Two air hoses run along the outside of a robot's upper arm to its gripper. Holders keep them side by side and off the paint.

- Arm: a painted aluminium tube, 130 mm outside. It must not be drilled.
- Hoses: two, 10 mm outside, parallel to the tube, 13 mm between centres. Their centres lie 14 mm off the tube's surface.
- The hoses must be able to slide lengthwise as the arm bends. They are threaded in before their ends are connected.
- Load: the pull and swing of the hoses only, a few newtons, at every move.
- The holder may take up to 30 mm of the tube's length, and must come off without special tools.
- 120 a year, in a dusty hall.

Without holes in the tube, the holder has to be strapped on. Cable ties cost little and come off with a cutter, so I shape the part round two of them, each 5 mm wide.

Its foot is a saddle 3 mm thick and 26 mm long, hollowed to the tube's 65 mm radius and 40 mm wide, so that it doesn't rock. The block with the eyes is only 12 mm long and stands in the middle. That leaves 7 mm of bare saddle on each side for a tie, and the block keeps the ties from wandering inward.

The two eyes are 11.2 mm wide, which lets a 10 mm hose slide. At 13 mm pitch 1.8 mm of material remains between them, enough for a pull of a few newtons. They are closed, so no hose can jump out in a fast move.

PA12 is tough and kind to hose and paint. Sintering makes saddle and eyes in one piece without a mould.

The part in CadQuery (millimetres):

```python
"""Tube hose holder. A saddle for the arm's tube, with two eyes. z is the tube's axis, 0 at the holder's middle; the hoses lie on the -x side."""

import cadquery as cq

UPPER_TUBE_D = 130
HOSE_D = 10
HOSE_PITCH = 13
HOSE_RISE = 14
HOSE_WIDE = 26
HOSE_TIE = 5
HOSE_SADDLE = 3


def rectangle(long, wide, corner, thick):
    return cq.Workplane("XY").box(long, wide, thick).edges("|Z").fillet(corner)


def hose_eyes(d):
    return [(-d / 2 - HOSE_RISE, side * HOSE_PITCH / 2, 0) for side in (-1, 1)]


d = UPPER_TUBE_D

saddle = (
    cq.Workplane("XY")
    .cylinder(HOSE_WIDE, d / 2 + HOSE_SADDLE)
    .intersect(cq.Workplane("XY").box(d / 2, 40, HOSE_WIDE).translate((-d / 2, 0, 0)))
)
block = rectangle(
    HOSE_RISE + 16, 2 * HOSE_PITCH + 6, 7, HOSE_WIDE - 2 * (HOSE_TIE + 2)
).translate((-d / 2 - HOSE_RISE / 2 - 1, 0, 0))

holder = (
    saddle.union(block)
    .cut(cq.Workplane("XY").cylinder(HOSE_WIDE, d / 2))
    .cut(cq.Workplane("XY").pushPoints(hose_eyes(d)).cylinder(HOSE_WIDE, HOSE_D / 2 + 0.6))
)

result = holder
```
